The face of a small toy robot, seen from the front, is one piece with two bought eyes on it. It hangs on the round front of an upright motor.

Requirements, measured from the middle of the eye line:
- room for two self-adhesive wobbly eyes, 10.3 mm across, with a visible border round each;
- a flat back for a double-sided pad, 31 mm wide and 10 mm high, centred on the eye line, whose ends should not stick out sideways;
- the motor behind the pad is 20.1 mm in diameter, so only a narrow strip in the middle touches it, and the face must be light and keep its shape;
- a switch contact comes up to 13.4 mm below the eye line and must stay free;
- soft edges, safe for children, and no damage from posting in a bag.

One goes in each kit, 100,000 a year.

Light, soft and unbreakable in a bag points to foam; EVA sheet 5 mm thick also stays flat when held only at its middle.

The outline follows the eyes. Two round lobes of 14 mm leave a border of 1.85 mm round each 10.3 mm eye. Their centres are 21.2 mm apart, and a bridge 5 mm high joins them, so the piece reads as a pair of goggles, 35.2 mm wide. At the ends of the 31 mm pad the lobes are still 10 mm high, so the pad's ends don't show; its middle does, 2.5 mm above and below the bridge. The lower edge lies 7 mm below the eye line, which leaves 6.4 mm to the switch contact.

The four inner corners, where bridge and lobes meet, are rounded to 0.8 mm. One steel-rule die cuts the whole outline in a single stroke. There are no holes, since eyes and pad bring their own adhesive.

The model, in build123d:

```python
"""Face plate."""

from build123d import *

FOAM_T = 5
LOBE_D = 14
EYE_X = 10.6
BRIDGE_H = 5


def both(*points):
    """The points and their mirror images across the y axis."""
    return [(side * x, y) for x, y in points for side in (-1, 1)]


def face_outline():
    with BuildSketch() as outline:
        with Locations(*both((EYE_X, 0))):
            Circle(LOBE_D / 2)
        Rectangle(2 * EYE_X, BRIDGE_H)
        fillet(vertices().filter_by(lambda corner: abs(corner.X) < EYE_X and abs(corner.Y) > 1), 0.8)
    return outline.sketch


with BuildPart() as face:
    extrude(face_outline(), amount=FOAM_T)

result = face.part
```
